Under the bowl of a centrifugal cassette washer, two parallel beams carry the base plate of the column in which the rotor turns. Design one beam.

- It spans 1020 mm between two cross rails of the mild-steel frame. Lengths below are from its service end.
- The base plate lies on top, 595 mm above the floor. Two upright M10 bolts pass through the beam from below, at 418 and 728 mm, on its centre line. The distance from bolt head to plate is 50 mm.
- Round each bolt stands a steel sleeve of 18 mm diameter, which takes the clamping force.
- Bracing tubes, 50 x 50 mm, meet the outer side at the same two places.
- Each bolt position carries 500 N. Size the beam as if the braces gave no support.
- The drive housing, 132 mm in diameter, hangs between the beams, with its axis 110 mm from this beam's centre line.
- Two upright hose fittings, 16 mm in diameter, hang between the housing and this beam, with their axes 36 mm from its centre line.
- The assembled frame later goes through a curing oven. 60 beams a year.

A 50 mm clamping height and 50 mm braces point to 50 x 50 mm square tube, here with a 2.5 mm wall in S235 like the rest of the frame. It is sawn to 1020 mm with square ends. At this width it stays 19 mm clear of the drive housing and 3 mm clear of the hose fittings, so it can't be made wider.

Two 18 mm holes go through both the upper and the lower wall, at 418 and 728 mm, so each sleeve reaches from face to face and can be welded at both ends. The holes sit where bending is greatest, so I check the section there. With the braces ignored, the service end carries 438 N, and the moment at the first hole is 438 x 418 = 183,000 N mm. The drilled section has a modulus of about 4950 mm³, which gives 37 MPa against a yield of 235.

A 4 mm hole in the underside at mid length vents the tube while it is welded shut and cured.

The part in OpenSCAD (millimetres):

```openscad
// Drive beam, about its middle. The service end is at -x, the top at +z.
// DEPTH and BOWL_Y (the rotor's axis) count from the cabinet's service face, 50 mm beyond that end.

$fn = 96;

DEPTH = 1120;
TUBE = 50;
TUBE_WALL = 2.5;
TUBE_R = 3;
OPEN_Y = DEPTH / 2 - TUBE;
SLEEVE_D = 18;
VENT_D = 4;
BOWL_Y = 623;
BASE_BOLTS_Y = [-155, 155];
eps = 0.01;

module rect(w, h, r) {
    offset(r = r) square([w - 2 * r, h - 2 * r], center = true);
}

// A length of tube along x about its middle.
module box_tube(w, h, length, wall = TUBE_WALL, r = TUBE_R) {
    rotate([90, 0, 90])
        linear_extrude(length, center = true)
            difference() {
                rect(w, h, r);
                rect(w - 2 * wall, h - 2 * wall, max(r - wall, 0));
            }
}

// Lets the air out of a tube that is welded shut.
module vent(wall_z) {
    translate([0, 0, min(0, wall_z)])
        cylinder(d = VENT_D, h = abs(wall_z));
}

difference() {
    box_tube(TUBE, TUBE, 2 * OPEN_Y);
    for (y = BASE_BOLTS_Y)
        translate([BOWL_Y + y - DEPTH / 2, 0, 0])
            cylinder(d = SLEEVE_D, h = TUBE + 2 * eps, center = true);
    vent(-TUBE);
}
```
